Visitors see two phone-like handsets on top of a robot, each held on its long edge by one stand.

- The handset is 148 mm long, 66 mm high and 8 mm thick, and weighs 170 g. Its screen begins 3 mm from the long edges and must stay clear.
- Its lower edge stands 39 mm above the roof.
- It goes in and out sideways, and must not be removable by a casual pull.
- The charging plug sits in one end, so both ends stay free.
- The stand is held from below by two M4 screws through the roof, 22 mm apart in a line parallel to the handset. They reach 6 mm into it.
- Somebody may push the top edge with 20 N.
- 100 stands a year, indoors, often wiped.

A foot, a stem and a grooved holder in one piece would need an awkward mould. At 100 a year, PA12 printed from powder makes it without tools.

The holder is 44 mm wide, so both ends of the handset stay free. Its channel is 66.3 mm high and 8.5 mm deep, an easy sliding fit. Lips at top and bottom overlap the front by 2 mm, which leaves 1 mm to the screen. A boss on the back takes a threaded insert. A set screw there, turned finger-tight, presses the handset against the lips, so it can't simply be pulled out.

The stem is 15 mm thick. A push of 20 N at the top, 95 mm above the foot, gives 20 × 95 / 331 = 5.7 MPa there and 20 × 66 / 222 = 6 MPa in the holder's 5.5 mm back, a small part of what PA12 bears.

The foot, 34 x 20 mm and 10 mm thick, has two blind holes for M4 inserts, so no fastener shows from above.

The part in CadQuery (millimetres):

```python
"""Handset stand."""

import cadquery as cq


def both(*spots):
    """Each spot and its mirror image in x."""
    return [(side * x, y) for x, y in spots for side in (1, -1)]


HANDSET = (148, 8, 66)
HANDSET_UP = 39
STAND_SPOTS = both((11, 0))


def block(xs, ys, zs):
    size = [abs(b - a) for a, b in (xs, ys, zs)]
    return cq.Workplane("XY", origin=(min(xs), min(ys), min(zs))).box(*size, centered=False)


def make_handset_stand():
    """The handset slides in from the side; a finger-tight set screw presses it against the lips."""
    face, top = -10, HANDSET_UP + HANDSET[2]
    screw = cq.Workplane("XZ", origin=(0, 6, top - HANDSET[2] / 2))
    return (
        cq.Workplane("XY")
        .box(34, 20, 10, centered=(True, True, False))
        .edges("|Z")
        .fillet(8)
        .union(cq.Workplane("XY").circle(15 / 2).extrude(HANDSET_UP - 1))
        .union(block((-22, 22), (face - 1.5, 4), (HANDSET_UP - 3, top + 2.3)))
        .union(screw.circle(12 / 2).extrude(6))
        .cut(block((-22, 22), (face, -1.5), (HANDSET_UP, top + 0.3)))
        .cut(block((-22, 22), (face - 2, face), (HANDSET_UP + 2, top - 2)))
        .cut(screw.circle(5 / 2).extrude(8))
        .cut(cq.Workplane("XY").pushPoints(STAND_SPOTS).circle(5 / 2).extrude(8))
    )


result = make_handset_stand()
```
